- The turning face of a robot joint: takes 150 N m of torque and 155 N m of tilting between the gear and the next link, and shuts in the grease.
- Z = 0 is the link's face, plus into the joint.
- Link: 90 mm bore, 4.5 deep, and open beyond that for 80 mm across as far as Z −7, then in the tightest link only through a window of 36 × 42 mm; twelve M4 threads on a 102 mm circle from 15°; a 4 mm dowel at 0°. Those screws are driven from inside the joint and must stay captive. A bearing face at Z 16.5 limits them, plain but for twelve 5 mm holes on the same circle, which let the key through but not the 7 mm heads.
- Gear ring: 85 mm outside, face at Z 5 with a 1 mm O-ring let into it on a 68 mm circle, sixteen M4 screws on a 77 mm circle from 0°. Centre it.
- Spinning collar: 40 mm, from Z 1.7, for a 40 × 47 × 4 lip seal.
- Cable tube: M18 × 0.5, end at Z −6.4. Beyond it, a grommet for a 14 mm hole in 1.6 mm sheet.
- Rubber seam ring: 109.8 mm bore, with a foot 0.6 wide and 1 high to be clamped against the link.
- 6,000 a year.

All the fits but the dowel's share one axis, so this is turned from 6061-T6, then drilled.

The pilot is 4 mm high. On the other side a 2 mm lip centres the gear ring. The outer plate is 5 mm thick, so M4 × 12 screws reach 7 mm into the link. Above their heads 7.5 mm is free to the bearing face, so they back right out and still can't escape.

At 150 N m each of the twelve screws must hold 150,000 / (51 × 12) = 245 N by friction, and tilting pulls the worst with 4 × 155,000 / (12 × 102) = 510 N. The gear screws' heads sink into counterbores 4 mm deep, flush with the pilot.

The middle holds the lip seal's seat, 6.3 mm of thread for the cable tube, and a 1.6 mm rim for the grommet. A rebate 0.8 mm high at the outer edge squeezes the seam ring's foot by a fifth.

The model, in FreeCAD:

```python
"""Large output flange. Shuts the gear. Its coupling screws are captive under the face of the gear's outer ring, whose key holes are smaller than their heads, with room to back out of the link."""

import math

import FreeCAD as App
import Part
from FreeCAD import Vector

LEAD = 0.4
SLIP, PILOT_PLAY = 0.01, 0.025  # on the radius of a sliding fit, and of the H7/f7 pilot between two links
CLEARANCE = {2: 2.4, 2.5: 2.9, 3: 3.4, 4: 4.5, 5: 5.5, 8: 9}
COUNTERBORE = {3: 6, 4: 7.5}
BOARD = 1.6
SEAL_WIDTH = 4
TUBE_PITCH = 0.5
WIPER_FOOT, WIPER_FOOT_HEIGHT = 0.7, 1  # for the seam ring's foot: width of the rebate, and the foot's free height, which the rebate squeezes by a fifth


def circle_points(r, angles):
    return [(r * math.cos(math.radians(a)), r * math.sin(math.radians(a))) for a in angles]


class Bolts:
    """A ring of equal screws: thread, radius of the circle, angles, and the thickness that they clamp."""

    def __init__(self, d, r, angles, grip):
        self.d, self.r, self.grip = d, r, grip
        self.points = circle_points(r, angles)


def evenly(count, start=0):
    return [start + 360 * k / count for k in range(count)]


class JointSize:
    """One size of joint. Z runs from the face that the output is screwed to toward the cap, X toward the side port.
    Seals are (bore, outside)."""

    def __init__(j, coupling, dowel, pilot_r, spigot, gear_r, spline_r, register, spline_bolts, output_seal, tube_r, grommet_hole):
        j.coupling, j.dowel, j.pilot_r, j.spigot = coupling, dowel, pilot_r, spigot
        j.gear_r, j.spline_r, j.register = gear_r, spline_r, register
        j.spline_bolts, j.output_seal = spline_bolts, output_seal
        j.tube_r, j.grommet_hole = tube_r, grommet_hole
        j.hub_z = -j.spigot - 4
        j.spline_z = j.coupling.grip
        j.seal_z, j.lip_z = j.spline_z - SEAL_WIDTH, j.spline_z + j.register
        j.tube_z = j.hub_z + BOARD
        j.rim_r = j.gear_r - 0.1
        j.tube_tap_depth = j.seal_z - j.tube_z - 2.2 * TUBE_PITCH


LARGE = JointSize(
    coupling=Bolts(4, 51, evenly(12, 15), 5), dowel=(4, 10), pilot_r=45, spigot=4,
    gear_r=55, spline_r=42.5, register=2,  # size 25 gear
    spline_bolts=Bolts(4, 38.5, evenly(16), 15),
    output_seal=(40, 47),
    tube_r=9, grommet_hole=14,
)


def corners(points):
    """An outline of (r, z) or (r, z, chamfer) as plain points."""
    plain = []
    for k, (r, z, *edge) in enumerate(points):
        for other in (points[k - 1], points[(k + 1) % len(points)]) if edge else ():
            part = edge[0] / math.dist((r, z), other[:2])
            plain.append((r + (other[0] - r) * part, z + (other[1] - z) * part))
        if not edge:
            plain.append((r, z))
    return plain


def half_section(*points):
    """The face of a round piece about Z."""
    outline = [Vector(r, 0, z) for r, z in corners(points)]
    return Part.Face(Part.makePolygon(outline + outline[:1]))


def output_flange_outline(j):
    """Outside from the hub to the lip that centres it on the circular spline, and inside from there back to the hub."""
    hub_r, seal_r, core_r, lip_r = j.tube_r + 3, j.output_seal[1] / 2, j.tube_r - TUBE_PITCH / 2, j.spline_r + 3
    foot_r, rebate = j.rim_r - WIPER_FOOT, 0.8 * WIPER_FOOT_HEIGHT
    outside = [(hub_r, j.hub_z, LEAD), (hub_r, -j.spigot), (j.pilot_r - PILOT_PLAY, -j.spigot, LEAD), (j.pilot_r - PILOT_PLAY, 0), (foot_r, 0), (foot_r, rebate), (j.rim_r, rebate),
               (j.rim_r, j.spline_z, 0.2), (lip_r, j.spline_z), (lip_r, j.lip_z, 0.3)]
    inside = [(j.spline_r, j.lip_z, 0.3), (j.spline_r, j.spline_z), (seal_r, j.spline_z, LEAD), (seal_r, j.seal_z), (core_r, j.seal_z, LEAD), (core_r, j.tube_z), (j.grommet_hole / 2, j.tube_z), (j.grommet_hole / 2, j.hub_z)]
    return outside, inside


j = LARGE

outside, inside = output_flange_outline(j)
flange = half_section(*outside, *inside).revolve(Vector(0, 0, 0), Vector(0, 0, 1), 360)

height = j.lip_z - j.hub_z
holes = []
for x, y in j.coupling.points:
    holes.append(Part.makeCylinder(CLEARANCE[j.coupling.d] / 2, height, Vector(x, y, j.hub_z)))
for x, y in j.spline_bolts.points:
    holes.append(Part.makeCylinder(CLEARANCE[j.spline_bolts.d] / 2, height, Vector(x, y, j.hub_z)))
    holes.append(Part.makeCylinder(COUNTERBORE[j.spline_bolts.d] / 2, -j.hub_z, Vector(x, y, j.hub_z)))
holes.append(Part.makeCylinder(j.dowel[0] / 2 + SLIP, height, Vector(j.coupling.r, 0, j.hub_z)))
holes.append(Part.makeCylinder(j.tube_r, j.tube_tap_depth, Vector(0, 0, j.seal_z - j.tube_tap_depth)))

result = flange.cut(holes)
Part.show(result)
```
